One joint of a drone's rod cage also carries a hatch hinge. Five 3 mm carbon rods aim at its datum point along (34, 60, 118.5), (-186, 0, 0), (110, -33, 60), (90, -151, 1) and (-93, -151, -50); the second is fitted last and must slide in through the joint. The hinge pin, 3 mm thick and 16 mm long, lies parallel to x at y = 8.5, z = 3 and must be held fast. The hatch's eye turns on it between x = -7.3 and x = -14, and has a 3 mm thick tail reaching 10 mm from the pin axis, which needs something to strike at 65° open. Rods and eye each load the joint with up to 125 N. Twenty are made a year, for damp air.

Combining joint and hinge in one sintered PA12 piece keeps the pin true to the rods without any adjustment.

Five tapered sockets, each with a bore 14 mm deep or more, grow from a 10 mm ball. The bore along -x runs right through, because that rod comes last; the others are blind.

A lug reaches from the ball to the pin axis and spans x = -7 to 2.5. Its 3.1 mm bore takes the pin with glue. The eye pulls on the overhanging end, 8.4 mm from the lug's middle. Over 9.5 mm of length, 125 N then gives a peak of about 28 MPa in the bore, against 48, so the lug is kept this long.

For the stop, the socket along -x is thickened to a 7.2 mm collar as far as x = -14. It lies beside the eye over its full width, so the tail meets it squarely and no extra piece is needed.

CAD program (build123d, mm):

```python
"""Hinge node front. A shoulder node with a lug for the hatch's pin, and a collar that stops the hatch."""

import itertools
import math
from build123d import *

UP = (Align.CENTER, Align.CENTER, Align.MIN)
DOWN = (Align.CENTER, Align.CENTER, Align.MAX)
PIN_L = 16
PIN_SEAT = 3.1
NODES = {"crown": (0, 0, 197), "ridge": (183, 0, 146), "shoulder": (93, 151, 147), "flank": (0, 216, 89),
         "corner": (203, 118, 87), "side": (127, 211, 28.5), "nose": (245, 0, 28.5)}
ROD_STEP = 5
ROD_PLAY = 0.5
SOCKET_BORE = 3.3
NODE_R, SOCKET_D, SOCKET_TIP = 5, 7, 5.2
SOCKET_FLOOR, SOCKET_DEPTH = 8, 14  # the least floor, from a node's centre
CLOSERS = {"Eave rod": "shoulder", "Gable rod": "shoulder", "Ridge rod": "ridge", "Brow rod": "corner", "Corner prop": "corner", "Flank rod": "flank", "Nose rod": "nose"}
HATCH_AXIS = (8.5, 3)
HATCH_EYE_R = 3.6
HATCH_LUG = (-7, 2.5)
HATCH_KNUCKLE = -14
STRUTS = {"Shoulder prop": ("side", "shoulder"), "Corner prop": ("side", "corner"), "Ridge prop": ("nose", "ridge"), "Nose post": ("nose", "nose"),
          "Flank rod": ("side", "flank"), "Nose rod": ("nose", "corner"), "Gable rod": ("shoulder", "flank"), "Hatch rod": ("flank", "shoulder"), "Eave rod": ("shoulder", "shoulder"),
          "Hip rod": ("shoulder", "corner"), "Ridge rod": ("ridge", "shoulder"), "Brow rod": ("ridge", "corner"),
          "Crown rod": ("ridge", "crown"), "Crown brace": ("shoulder", "crown"), "Base rod": ("ridge", "crown"), "Base brace": ("shoulder", "crown")}


def far_below(point):
    return point[1] > 0 > point[2]


def spans(rod):
    """The two nodes of each copy of a rod, from the cage's middle."""
    first, second = STRUTS[rod]
    across = (1, 1, 1) if first != second else (1, 1, -1) if first == "nose" else (-1, 1, 1)
    halves = (1,) if rod.startswith("Crown") else (-1,) if rod.startswith("Base") else (1, -1)
    found = []
    for k, j, i in itertools.product(halves, (1, -1), (1, -1)):
        a = tuple(s * v for s, v in zip((i, j, k), NODES[first]))
        b = tuple(s * t * v for s, t, v in zip((i, j, k), across, NODES[second]))
        if (a, b) not in found and (b, a) not in found:
            found.append((a, b))
    return [(a, b) for a, b in found if {first, second} != {"shoulder", "flank"} or far_below(a) == (rod == "Hatch rod")]


def rod_frame(a, b):
    """At node a: z toward node b, x out of the cage."""
    a, b = Vector(a), Vector(b)
    along, middle = (b - a).normalized(), (a + b) / 2
    out = Vector(middle.X / NODES["nose"][0] ** 2, middle.Y / NODES["flank"][1] ** 2, middle.Z / NODES["crown"][2] ** 2).normalized()
    return Plane(a, x_dir=out - along * out.dot(along), z_dir=along)


def full_length(rod):
    return int((math.dist(*spans(rod)[0]) - 2 * (SOCKET_FLOOR + ROD_PLAY)) // ROD_STEP * ROD_STEP)


def socket_floor(rod):
    return (math.dist(*spans(rod)[0]) - full_length(rod)) / 2 - ROD_PLAY


def arms(point):
    """Each rod at a node, with its frame there."""
    return [(rod, rod_frame(*pair)) for rod in STRUTS for a, b in spans(rod) for pair in ((a, b), (b, a)) if pair[0] == point]


def about_origin(frame):
    return Plane((0, 0, 0), x_dir=frame.x_dir, z_dir=frame.z_dir)


def socket(frame, start, end, root=SOCKET_D, tip=SOCKET_TIP):
    with BuildPart(mode=Mode.PRIVATE) as sleeve:
        with Locations(frame.offset(start)):
            Cone(root / 2, tip / 2, end - start, align=UP)
    return sleeve.part


def rod_seat(frame, start, end):
    """The bore for a rod's end, with its lead-in."""
    bore = SOCKET_BORE / 2
    with BuildPart(mode=Mode.PRIVATE) as seat:
        with BuildSketch(Plane.XZ):
            Polygon((0, start), (bore, start), (bore, end - 0.5), (bore + 0.3, end + 0.1), (0, end + 0.1), align=None)
        revolve(axis=Axis.Z)
    return frame.location * seat.part


def star(node, point, body=None, without=None):
    """A ball with one socket for each rod that meets at the point, closed unless the rod slides in through the node."""
    sockets = [(about_origin(frame), socket_floor(rod), CLOSERS.get(rod) == node) for rod, frame in arms(point) if rod != without]
    with BuildPart() as ball:
        Sphere(NODE_R, rotation=(20, 30, 0))
        for frame, floor, _ in sockets:
            add(socket(frame, 1, floor + SOCKET_DEPTH))
        if body:
            add(body)
        for frame, floor, through in sockets:
            add(rod_seat(frame, -SOCKET_DEPTH if through else floor, floor + SOCKET_DEPTH), mode=Mode.SUBTRACT)
    return ball.part


HINGE_NODE, CATCH_NODE, HATCH_NODE = ((x, y, -z) for x, y, z in (NODES[node] for node in ("shoulder", "side", "flank")))


def at_end(part, end):
    with BuildPart() as piece:
        add(part)
        if end < 0:
            mirror(about=Plane.YZ, mode=Mode.REPLACE)
    return piece.part


end = 1

with BuildPart() as lug:
    with BuildSketch(Plane.YZ.offset(HATCH_LUG[0])):
        SlotCenterPoint(Vector(HATCH_AXIS) / 2, HATCH_AXIS, 2 * HATCH_EYE_R + 0.4)
    extrude(amount=HATCH_LUG[1] - HATCH_LUG[0])
    with Locations(Plane.YZ):
        Cylinder(HATCH_EYE_R, -HATCH_KNUCKLE, align=DOWN)
body = star("shoulder", HINGE_NODE, lug.part, without="Hatch rod")
with BuildPart() as node:
    add(body)
    with Locations(Plane.YZ.offset(HATCH_LUG[1])), Locations(HATCH_AXIS):
        CounterSinkHole(PIN_SEAT / 2, PIN_SEAT / 2 + 0.3, PIN_L)

result = at_end(node.part, end)
```
